- Seals a drone's removable hood to the side shell under it.
- Datum: body centre, y forward. The shell's outline has corners (x, y, radius) at (±146, -254, 42), (±146, 269, 150) and (0, 391, 50), with a slightly crowned tail.
- The shell's flange is 18 mm wide; its outer edge is rounded by 3.5 mm.
- The hood's rim is 1.8 mm wide and starts 1 mm inside the outline.
- Eight M3 screws at (±136, -195), (±136, -62), (±136, 172) and (±81, 310). Each passes a 6 mm metal stop, 2 mm high, which the gasket must keep in place when the hood is off.
- Rain and hose washing.
- 300 a year.

The hood is thin and has only eight screws, so the seal must close under little force. Soft closed-cell EPDM sponge, 3 mm thick, is squeezed by a third when the hood reaches its 2 mm stops.

I die-cut it as a single ring, because joints between strips would be the first leaks. It runs from 0.5 to 17 mm inside the shell's outline. That covers the flange and surrounds every screw, so water that gets in under a screw's head can't spread sideways beneath the hood. It can still run down the threads, through the stop and the nut below into the body, because the gasket doesn't touch the screw. Thread locker in the nuts isn't enough, because above them the water can creep out between the shell's flange and the deck it lies on. Each screw must get a sealing washer under its head, which stops the water at the top. The eight holes are 5.6 mm and grip the 6 mm stops.

There is one weak spot. The hood's rim lies over the shell's rounding, where the gap grows outward to about 2.9 mm. The seal therefore works at the rim's inner edge, where some 0.9 mm of squeeze remains.

The model, in build123d:

```python
"""Hood gasket. Soft closed-cell sponge, squeezed by a third"""

import math
from build123d import *

GASKET_T = 3
GASKET_STOP_D = 6
TAIL_CROWN, TAIL_CROWN_R = 10, 300
PLAN = (146, -264, 269, 391, 42, 150, 50)  # half width, tail, shoulder, nose; radii at the tail, shoulder and nose
SHELL_FLANGE = 18
HOOD_SCREWS = [(s * x, y, 90 - s * a) for x, y, a in ((136, -195, 90), (136, -62, 90), (136, 172, 90), (81, 310, 40)) for s in (-1, 1)]  # x, y, outward bearing


def outline(corners, inset=0.0):
    """A face from corners (x, y, radius), given counter-clockwise, with every side moved inward by inset."""
    points = [Vector(c[0], c[1]) for c in corners]
    edges, ends = [], []
    for k, point in enumerate(points):
        a, b = (point - points[k - 1]).normalized(), (points[(k + 1) % len(points)] - point).normalized()
        turn = math.atan2(a.cross(b).Z, a.dot(b))
        inward = Vector(-(a + b).Y, (a + b).X).normalized()
        point = point + inward * inset / math.cos(turn / 2)
        radius = corners[k][2] - math.copysign(1, turn) * inset if len(corners[k]) > 2 else 0
        reach = max(radius, 0) * math.tan(abs(turn) / 2)
        ends.append((point - a * reach, point + inward * math.copysign(radius, turn) * (1 / math.cos(turn / 2) - 1), point + b * reach))
    for (start, middle, end), (following, _, _) in zip(ends, ends[1:] + ends[:1]):
        if (end - start).length > 1e-6:
            edges.append(Edge.make_three_point_arc(start, middle, end))
        if (following - end).length > 1e-6:
            edges.append(Edge.make_line(end, following))
    return Face(Wire(edges))


def mirrored(half):
    """The corners of a symmetric outline from those of its right half, given upward."""
    return [*half, *[(-c[0], *c[1:]) for c in reversed(half) if c[0]]]


def boat(plan=PLAN, inset=0.0):
    half, tail, shoulder, nose, r_tail, r_shoulder, r_nose = plan
    return outline(mirrored([(0, tail, TAIL_CROWN_R), (half, tail + TAIL_CROWN, r_tail), (half, shoulder, r_shoulder), (0, nose, r_nose)]), inset)


def at(points, z=0.0):
    return [Pos(p[0], p[1], z) for p in points]


def pierce(d, points):
    """Round holes in a sketch."""
    with Locations(*at(points)):
        Circle(d / 2, mode=Mode.SUBTRACT)


with BuildPart() as gasket:
    with BuildSketch():
        add(boat(inset=0.5))
        add(boat(inset=SHELL_FLANGE - 1), mode=Mode.SUBTRACT)
        pierce(GASKET_STOP_D - 0.4, HOOD_SCREWS)  # they keep the stops
    extrude(amount=GASKET_T)

result = gasket.part
```
